Holds a small camera on the last motor of a three-axis gimbal. Datum in mm: the point where the axes cross; x aft, y right, z up.
- Motor: its turning face lies at y 15 and faces left, 28 diameter, centred on the y axis. Three M2.5 holes lie on a 16 circle, one of them straight ahead. Leads come through a 6 mm bore, and go straight on into the camera's right side.
- Camera: 130 g, 56 long, 42 wide, 44 high. Its right side is at y 11, its underside at z −22. Two M2.5 holes in the underside at x ±12, y −10.
- Tilt stops: two 5 mm pegs on the arm that carries the motor run parallel to the y axis, 20 from it, and end at y 12. The cradle's edges, 14 ahead of the axis and 14 behind it, must meet them at 28° up and 93° down.
- No screw head may stand out toward the camera.
- Hard landings reach 4.5 g.
- It flies low over the ground, so little may hang below the camera.
- 60 a year.

Motor face and camera leave a gap of just 4 mm, so the cradle is an L: a 4 mm upright between them and a shelf underneath. It is small and lightly loaded, and PA12 from the powder printer needs no tool.

The upright is a 28 mm disc that matches the motor, run down as a plate of the same width. The plate's edges meet the stop pegs about 11 mm below the axis, so its width sets the tilt's travel. The motor's screws sit on 1.5 mm of material. Their heads, 2.5 high, fill the counterbores and end flush, so the camera can lie against the plate. A 6 mm hole passes the leads.

The shelf is 34 wide and only 2.5 thick, to keep the ground clearance. At 4.5 g the camera pulls with 5.7 N, about 23 mm out, which makes 0.13 N·m and under 4 MPa. It stops 6 mm past the camera's two screws, since a longer shelf would only add mass.

The model, in FreeCAD:

```python
"""Camera cradle."""

import math
import FreeCAD as App
import Part
from FreeCAD import Vector

CLEAR = {2.5: 2.9, 3: 3.4, 4: 4.5, 5: 5.5, 6: 6.6}  # clearance holes
CAMERA = (56, 42, 44)
CAMERA_Y = -10  # off the roll axis, to balance the tilt motor
GIMBAL_MOTOR_D, GIMBAL_BOLT_R, GIMBAL_BORE, GIMBAL_T = 28, 8, 6, 4


def polar(r, degrees):
    return r * math.cos(math.radians(degrees)), r * math.sin(math.radians(degrees))


def hole(d, start, end, place, direction):
    """A cylinder to cut, from start to end along the direction from a place."""
    return Part.makeCylinder(d / 2, end - start, place + direction * start, direction)


GIMBAL_BOLTS = [polar(GIMBAL_BOLT_R, angle) for angle in (60, 180, 300)]
TILT_SCREW_SEAT = 1.5
CRADLE_T = 2.5
CAMERA_SCREWS = [Vector(x, CAMERA_Y, -CAMERA[2] / 2) for x in (-12, 12)]


def motor_holes(face, direction, reach, seat):
    """Three bolt holes, counterbored from their seat on, and the way for the leads, from a motor's face."""
    holes = []
    for x, z in GIMBAL_BOLTS:
        bolt = face + Vector(x, 0, z)
        holes.append(hole(CLEAR[2.5], 0, reach, bolt, direction))
        holes.append(hole(5, seat, reach, bolt, direction))
    holes.append(hole(GIMBAL_BORE, 0, reach, face, direction))
    return holes


side, under = CAMERA_Y + CAMERA[1] / 2, -CAMERA[2] / 2
face = Vector(0, side + GIMBAL_T, 0)

# upright plate, round at the top about the tilt axis
r = GIMBAL_MOTOR_D / 2
left, right = Vector(-r, side, 0), Vector(r, side, 0)
low_left, low_right = Vector(-r, side, under), Vector(r, side, under)
outline = Part.Wire([
    Part.LineSegment(low_left, low_right).toShape(),
    Part.LineSegment(low_right, right).toShape(),
    Part.Arc(right, Vector(0, side, r), left).toShape(),
    Part.LineSegment(left, low_left).toShape(),
])
plate = Part.Face(outline).extrude(Vector(0, GIMBAL_T, 0))

# floor under the camera, its upright edges rounded
front = CAMERA_Y - 6
floor = Part.makeBox(34, side + GIMBAL_T - front, CRADLE_T, Vector(-17, front, under - CRADLE_T))
upright = [e for e in floor.Edges if e.BoundBox.ZLength > CRADLE_T / 2]
floor = floor.makeFillet(3, upright)

cradle = floor.fuse(plate).removeSplitter()
for tool in motor_holes(face, Vector(0, -1, 0), GIMBAL_T, TILT_SCREW_SEAT):
    cradle = cradle.cut(tool)
for screw in CAMERA_SCREWS:
    cradle = cradle.cut(hole(CLEAR[2.5], 0, 3, screw, Vector(0, 0, -1)))

result = cradle.removeSplitter()
Part.show(result)
```
